- In a telescopic handrail column, guides the middle tube where it leaves the outer one, and wipes it.
- Datum: the outer tube's top edge, on the axis. Millimetres.
- Outer tube: 70 outside. Its mouth is bored to 67.6 for a depth of 26.7, followed by a groove of 68.5, 4 high.
- Middle tube: drawn steel, nominally 63.5, powder coated 0.07 thick. Tubes stray by 0.3 from one to the next, and each column must still run without rattling.
- Stroke 485 at 6 mm/s, a few times a day, without grease.
- Sideways load with the column raised: 3,500 N.
- Sweat, dust and disinfectant run down the tube.
- Quantity: 240 a year.

Dry sliding on paint calls for a plastic that doesn't need grease and takes up little water: acetal. At this volume it is turned from thick tube, without a mould.

The scatter of the tubes decides the shape. The bush is slit 2 mm wide, and its shank of 67.35 mm leaves room for thin shim between it and the seat. More shim closes the slit and narrows the 63.9 mm bore, so each bush can be set to its own tube.

The bore guides over 25 mm. Dividing 3,500 N by 25 x 63.9 mm gives 2.2 MPa. Below that it opens by 0.6 mm.

A bead of 68.3 mm snaps into the groove, and the slit lets it spring in. A 3 mm collar rests on the tube's edge and covers it.

The part in CadQuery (millimetres):

```python
"""Outer bush."""

import cadquery as cq

TUBE_D, TUBE_WALL = (70, 63.5, 57), 1.5
LIP = 3
BUSH_L = 30
BUSH_PLAY = 0.4
SHIM_T = 0.1
BUSH_SLIT = 2
BUSH_SEAT = [d - 2 * TUBE_WALL + 0.6 for d in TUBE_D[:2]]
BEAD = 0.7
BEAD_Z = 27


def turned(*points):
    """A turned piece through the half section points (diameter, z)."""
    return cq.Workplane("XZ").polyline([(d / 2, z) for d, z in points]).close().revolve(360, (0, 0), (0, 1))


def bush_shank(stage):
    """A bush's diameter under its shim."""
    return BUSH_SEAT[stage] - 0.05 - 2 * SHIM_T


stage = 0

bore, shank, bead = TUBE_D[stage + 1] + BUSH_PLAY, bush_shank(stage), BUSH_SEAT[stage] + BEAD
bush = turned((bore + 0.6, -BUSH_L), (shank - 0.1, -BUSH_L), (bead, -BEAD_Z - 1), (bead, -BEAD_Z), (shank, -BEAD_Z), (shank, 0),
              (TUBE_D[stage], 0), (TUBE_D[stage], LIP - 1), (TUBE_D[stage] - 2, LIP), (bore, LIP),
              (bore, 8 - BUSH_L), (bore + 0.6, 6 - BUSH_L))
slit = cq.Workplane("XY").box(BUSH_SLIT, TUBE_D[0], 3 * BUSH_L, centered=(True, False, True))

result = bush.cut(slit)
```
